- Closes the end of a slotted aluminium rail and stops the carriage that runs along it.
- Datum: the rail's centre, at its sawn end face.
- Rail: 20 × 20 mm, corners R1.5. Each side has a slot with a 6.4 mm throat, lips whose undersides lie 8.2 mm from the centre, 11 mm width inside that narrows at 45° below 6.4 mm from the centre, and a floor at 4 mm. An M5 thread 12 mm deep is in the centre.
- Screw: M5 × 10, with a low head 9 mm across and 1.5 mm high.
- Carriage: a 3 mm plate behind the rail, 12.5 to 15.5 mm from the centre. Its edge must stop 11 mm inboard of the end face.
- Blow: 180 N along the rail, pushing the cap off.
- Room: nothing beyond 15.5 mm to the rear, where a payload may overhang, or 10 mm to the front, where the frame lies. At most 10 mm outward.
- Must come off with one screw. Indoors, 5 to 40 °C.
- 1,000 a year.

The blow lands about 13.7 mm off the screw's axis, so it pulls the cap off and tips it with 180 × 13.7 = 2,470 N mm. A screw alone would let the cap tilt. I run an 11 mm buffer inward as an I-section: a pad meets the plate's edge, a 3 mm web passes through the throat, and a foot lies 0.2 mm under the slot's lips, which hold it down.

PA6 takes the knock and gives a little. With 1,000 a year and this much shape in one piece, I mould it. It parts at the face on the rail, with 1° draft outside, 0.5° on the buffer and 3° on the lug.

The cover is 3 mm thick, with an ear 15.4 mm to the rear that carries the buffer. A 10 mm recess sinks a low screw head and leaves a 1.4 mm floor, which needs an impact test. The buffer's foot stops the cap turning, after 2 to 3°. A 3 mm lug in the front slot has 0.7 mm at each side, so it only backs up the foot. Turned that far, a corner of the cover stands 0.3 to 0.4 mm past the 10 mm limit to the front, and the ear up to 0.1 mm past the 15.5 mm to the rear. So the cap must be held flush with the rail's front, both on a flat surface, while the screw is tightened.

The model, in CadQuery:

```python
"""End cap. Its buffer ends the stroke, square on the carriage plate's edge; the foot hooks under the slot's lips and takes the blow's moment. It comes off with one screw."""

import cadquery as cq

RAIL_LENGTH = 500
RAIL_SIZE = 20
RAIL_CORNER = 1.5
SLOT_LIP = 8.2  # underside of the lips
CAP_THICK = 3
CAP_EDGE = 1
CAP_DRAFT = 1
CAP_HOLE, CAP_SINK_D, CAP_FLOOR, CAP_BLEND = 5.5, 10, 1.4, 0.3  # the screw's low head lies sunk
LUG_WIDTH, LUG_THICK, LUG_LENGTH, LUG_AT = 9.6, 1.6, 3, 7.1  # in the front slot, backs up the buffer's foot against turning
STROKE = 390  # the carriage's travel from one cap's buffer to the other's
BUFFER_WIDTH, BUFFER_WALL, BUFFER_WEB, BUFFER_CORNER = 9.6, 2.5, 3, 1  # an I-section: its foot runs in the back slot, its pad meets the carriage plate's edge
BUFFER_FOOT, BUFFER_PAD = SLOT_LIP - 0.2, 14.9  # their outer faces, from the rail's centre
EAR_WIDTH, EAR_BACK = 12, 15.4  # carries the buffer, and stays within the carriage plate's back
EDGE_BREAK = 0.3
CARRIAGE_WIDTH = 88
BUFFER_LENGTH = (RAIL_LENGTH - STROKE - CARRIAGE_WIDTH) / 2

outline = (
    cq.Sketch()
    .polygon([
        (-RAIL_SIZE / 2, -RAIL_SIZE / 2),
        (RAIL_SIZE / 2, -RAIL_SIZE / 2),
        (RAIL_SIZE / 2, RAIL_SIZE / 2),
        (EAR_WIDTH / 2, RAIL_SIZE / 2),
        (EAR_WIDTH / 2, EAR_BACK),
        (-EAR_WIDTH / 2, EAR_BACK),
        (-EAR_WIDTH / 2, RAIL_SIZE / 2),
        (-RAIL_SIZE / 2, RAIL_SIZE / 2),
        (-RAIL_SIZE / 2, -RAIL_SIZE / 2),
    ])
    .vertices()
    .fillet(RAIL_CORNER)
)
cap = (
    cq.Workplane("XY")
    .placeSketch(outline)
    .extrude(CAP_THICK, taper=CAP_DRAFT)
    .faces(">Z")
    .edges()
    .fillet(CAP_EDGE)
)

sink = cq.Workplane("XY", origin=(0, 0, CAP_FLOOR)).circle(CAP_SINK_D / 2).extrude(CAP_THICK, taper=-CAP_DRAFT)
cap = cap.cut(sink).edges(cq.selectors.NearestToPointSelector((0, 0, CAP_FLOOR))).fillet(CAP_BLEND)
cap = cap.cut(cq.Workplane("XY").circle(CAP_HOLE / 2).extrude(CAP_THICK))

lug = (
    cq.Workplane("XY")
    .center(0, -LUG_AT)
    .slot2D(LUG_WIDTH, LUG_THICK)
    .extrude(-LUG_LENGTH, taper=3 * CAP_DRAFT)
)

section = (
    cq.Sketch()
    .polygon([
        (-BUFFER_WIDTH / 2, BUFFER_FOOT - BUFFER_WALL),
        (BUFFER_WIDTH / 2, BUFFER_FOOT - BUFFER_WALL),
        (BUFFER_WIDTH / 2, BUFFER_FOOT),
        (BUFFER_WEB / 2, BUFFER_FOOT),
        (BUFFER_WEB / 2, BUFFER_PAD - BUFFER_WALL),
        (BUFFER_WIDTH / 2, BUFFER_PAD - BUFFER_WALL),
        (BUFFER_WIDTH / 2, BUFFER_PAD),
        (-BUFFER_WIDTH / 2, BUFFER_PAD),
        (-BUFFER_WIDTH / 2, BUFFER_PAD - BUFFER_WALL),
        (-BUFFER_WEB / 2, BUFFER_PAD - BUFFER_WALL),
        (-BUFFER_WEB / 2, BUFFER_FOOT),
        (-BUFFER_WIDTH / 2, BUFFER_FOOT),
        (-BUFFER_WIDTH / 2, BUFFER_FOOT - BUFFER_WALL),
    ])
    .vertices()
    .fillet(BUFFER_CORNER)
)
buffer = cq.Workplane("XY").placeSketch(section).extrude(-BUFFER_LENGTH, taper=CAP_DRAFT / 2)

cap = cap.union(lug).union(buffer).faces("<Z").edges().chamfer(EDGE_BREAK)
underside = cap.faces().filter(lambda face: abs(face.Center().z) < 0.01).val()
roots = [edge for wire in underside.innerWires() if len(wire.Edges()) > 1 for edge in wire.Edges()]
cap = cap.newObject(roots).fillet(CAP_BLEND)

result = cap
```
